- Fills a drone's port wing behind its spar, and keeps thin plastic skins to the aerofoil under about 1 kPa of air load.
- Datum: leading edge at the root; x outboard, y aft.
- Skins: 0.8 mm, bonded on above and below. Chord 223 mm at the root, 103 mm at x 815 with its leading edge at y 140; about 13% thick, lower side flat behind the spar.
- Main spar: 3 mm plate standing at 20% of the chord.
- Wing joiner and its rib: take all room ahead of y 107, out to x 188.
- Aileron spar: 3 mm, just ahead of a line from x 323, y 178 to x 774, y 210.
- Root rib: its latch and plug reach out to x 9.2.
- Outer rib at x 777.
- Servo: works through a 50 × 47 mm cover in the lower skin, middle at x 483, y 146. Round the cover a 56 × 53 mm frame is glued inside the skin. Its 2 mm lead enters at the root at y 122.
- Damp air, -20 to 45 °C.
- 120 a year.

The skins need support everywhere but little strength, so a light solid filling does better than many ribs. I rout it from rigid closed-cell foam, which takes up no water.

The underside is flat, like the skin it lies on, so the block can rest on it while the curved top is cut. The foam stands clear of both spars by 0.2 to 1.1 mm, and starts behind the joiner near the root. The gap varies because the foam's sides are square to its underside, which slopes 2.3° to the chord, and the spars are not; it is least at the top of the main spar and at the foot of the aileron spar. Toward the trailing edge it stops where it is still over 2 mm thick, because a thinner edge would crumble.

For the servo there is a notch 58 mm wide, open toward the main spar. Behind it a strip about 11 mm wide joins the inner and outer parts, so the core stays one piece.

A groove 5 mm wide leads the wire from the root to the notch. It is open at the top, so the wire can be laid in before the upper skin goes on, and has a 3 mm floor. Corners in the plan are rounded to 4 mm.

CAD program (CadQuery, mm):

```python
"""Port rear core. Fills the wing behind the main spar; z = 0 is its flat underside.

In the figures below, the brief's datum (leading edge at the root) is x 345, y 25.
The finished core's own origin lies 13 outboard and 122 aft of that datum.
"""

import math
import cadquery as cq

SKIN_WALL = 0.8
BOND = 0.1  # glue line between a skin and what lies in it
SEAM = 0.1  # half the glue line between two pieces that butt
PLY = 3
# one side of an aerofoil: a curve from the nose to the knee, then straight
WING_FOIL = (dict(slope=0.18, knee=0.62, nose=0.045), dict(slope=0.04, knee=0.25, nose=0.022))  # upper and lower; about 13% thick with the trailing edge
TRAILING = 0.6  # half the thickness of a trailing edge
ROOT_X = 345
TIP_X = 1160
ROOT_LE, ROOT_TE, TIP_LE, TIP_TE = 25, 248, 165, 268
ROOM = SKIN_WALL + BOND
SPAR_Z = 7
WEB_AT = 0.2  # the outer wing's main spar, as a share of the chord
RIB_XS, JOINER_RIB_END = dict(joiner=527, outer=1122), 132
CORE_FROM = 358
CORE_EDGE = 2
CORE_R = 4
CORE_GROOVE, CORE_FLOOR = 5, 3  # the way of the aileron servo's lead
WING_PLUG_Y = 147
AILERON_ROOT, AILERON_TIP = (668, 203), (1119, 235)  # the ends of the hinge line
WING_SERVO = (828, 171)  # the middle of the cover
FLAP_GAP = 0.8
SERVO_COVER = (50, 47)


def leading(x):
    return ROOT_LE + (TIP_LE - ROOT_LE) * (x - ROOT_X) / (TIP_X - ROOT_X)


def trailing(x):
    return ROOT_TE + (TIP_TE - ROOT_TE) * max(x - ROOT_X, 0) / (TIP_X - ROOT_X)


def flank_plane(flank, side, x, y):
    """The flat part of the wing's upper (1) or lower (-1) face, from x, y."""
    slope = flank["slope"]
    normal = cq.Vector(-side * slope * (trailing(x + 1) - trailing(x)), side * slope, 1)
    origin = cq.Vector(x, y, side * (TRAILING + slope * (trailing(x) - y)))
    return cq.Plane(origin, cq.Vector(0, 1, 0).cross(normal), normal)


def servo_plane(root, tip, cover):
    """The frame of the servo's cover in the lower face, in line with the hinge in the upper."""
    start, end = (flank_plane(WING_FOIL[0], 1, *point).origin for point in (root, tip))
    way = (end - start).normalized()
    lower = flank_plane(WING_FOIL[1], -1, *cover)
    return cq.Plane(lower.origin, way, lower.zDir - way * lower.zDir.dot(way))


AILERON_SERVO = servo_plane(AILERON_ROOT, AILERON_TIP, WING_SERVO)


def wing_wire(x, inset, least):
    """The room inside the wing's skin in the plane at x, cut off where it is `least` thick."""
    nose, chord = leading(x), trailing(x) - leading(x)
    end = 1 - (least + 2 * (inset - TRAILING)) / (WING_FOIL[0]["slope"] + WING_FOIL[1]["slope"]) / chord
    front = (nose + inset, 0)
    curves, ends = [], []
    for side, flank in zip((1, -1), WING_FOIL):
        line = [
            (nose + s * chord, side * (TRAILING + flank["slope"] * chord * (1 - s) - inset))
            for s in (flank["knee"] / 3, flank["knee"], end)
        ]
        rise = side * max(flank["nose"] * chord - 1.2 * inset, flank["nose"] * chord / 3)
        curves.append([front, (nose + inset, rise), *line[:2]])
        ends.append(line[2])
    upper, lower = curves
    return (
        cq.Workplane("YZ", origin=(x, 0, 0))
        .bezier(upper)
        .lineTo(*ends[0])
        .lineTo(*ends[1])
        .lineTo(*lower[-1])
        .bezier(lower[::-1])
        .close()
        .val()
    )


def web_y(x):
    return leading(x) + WEB_AT * (trailing(x) - leading(x))


def hinge_y(x):
    (x0, y0), (x1, y1) = AILERON_ROOT, AILERON_TIP
    return y0 + (y1 - y0) * (x - x0) / (x1 - x0)


LOWER_FLANK = flank_plane(WING_FOIL[1], -1, CORE_FROM, WING_PLUG_Y)
REAR_CORE = cq.Plane(LOWER_FLANK.origin + cq.Vector(0, 0, ROOM), LOWER_FLANK.xDir, LOWER_FLANK.zDir)  # the flat of the lower skin


def wing_room():
    return cq.Solid.makeLoft([wing_wire(x, ROOM, CORE_EDGE) for x in (ROOT_X, TIP_X)], True)


def on_core(x, y):
    """A point of the wing's plan, in the plan of the rear core."""
    return REAR_CORE.toLocalCoords(cq.Vector(x, y, SPAR_Z)).toTuple()[:2]


def rear_core_block():
    """Clear of joiner, spars and servo."""
    gap = PLY / 2 + 0.6
    rib, aileron, end = RIB_XS["joiner"] + PLY + CORE_R, AILERON_ROOT[0] - 3 - CORE_R, RIB_XS["outer"] - 0.5
    thin = (CORE_EDGE + 2 * (ROOM - TRAILING)) / (WING_FOIL[0]["slope"] + WING_FOIL[1]["slope"]) + 1
    corners = [
        (CORE_FROM, JOINER_RIB_END + 1),
        (rib, JOINER_RIB_END + 1),
        *[(x, web_y(x) + gap) for x in (rib, end)],
        *[(x, hinge_y(x) - FLAP_GAP - PLY / 2 - SEAM - gap) for x in (end, aileron)],
        *[(x, trailing(x) - thin) for x in (aileron, CORE_FROM)],
    ]

    # the servo's frame as it is seen from above
    middle = REAR_CORE.toLocalCoords(AILERON_SERVO.origin)
    way = REAR_CORE.toLocalCoords(AILERON_SERVO.origin + AILERON_SERVO.xDir) - middle
    bay = (
        cq.Workplane(cq.Plane((middle.x, middle.y, -30), (way.x, way.y, 0), (0, 0, 1)))
        .center(0, SERVO_COVER[1] / 2 + 4 - SERVO_COVER[1])
        .rect(SERVO_COVER[0] + 8, 2 * SERVO_COVER[1])
        .extrude(60)
    )
    return (
        cq.Workplane("XY", origin=(0, 0, -30))
        .polyline([on_core(*corner) for corner in corners])
        .close()
        .extrude(60)
        .cut(bay)
        .edges("|Z")
        .fillet(CORE_R)
    )


def lead_groove():
    """Its ends, at the root and in the servo's bay."""
    bay = AILERON_SERVO.toWorldCoords((-SERVO_COVER[0] / 2, 8, 0))
    return [on_core(ROOT_X, WING_PLUG_Y), on_core(bay.x, bay.y)]


room = cq.Workplane(obj=wing_room().moved(cq.Location(REAR_CORE).inverse))
core = rear_core_block().intersect(room)

start, end = (cq.Vector(*spot) for spot in lead_groove())
middle, run = (start + end) * 0.5, end - start
groove = (
    cq.Workplane("XY", origin=(middle.x, middle.y, CORE_FLOOR))
    .slot2D(run.Length + CORE_GROOVE, CORE_GROOVE, math.degrees(math.atan2(run.y, run.x)))
    .extrude(30)
)

result = core.cut(groove)
```
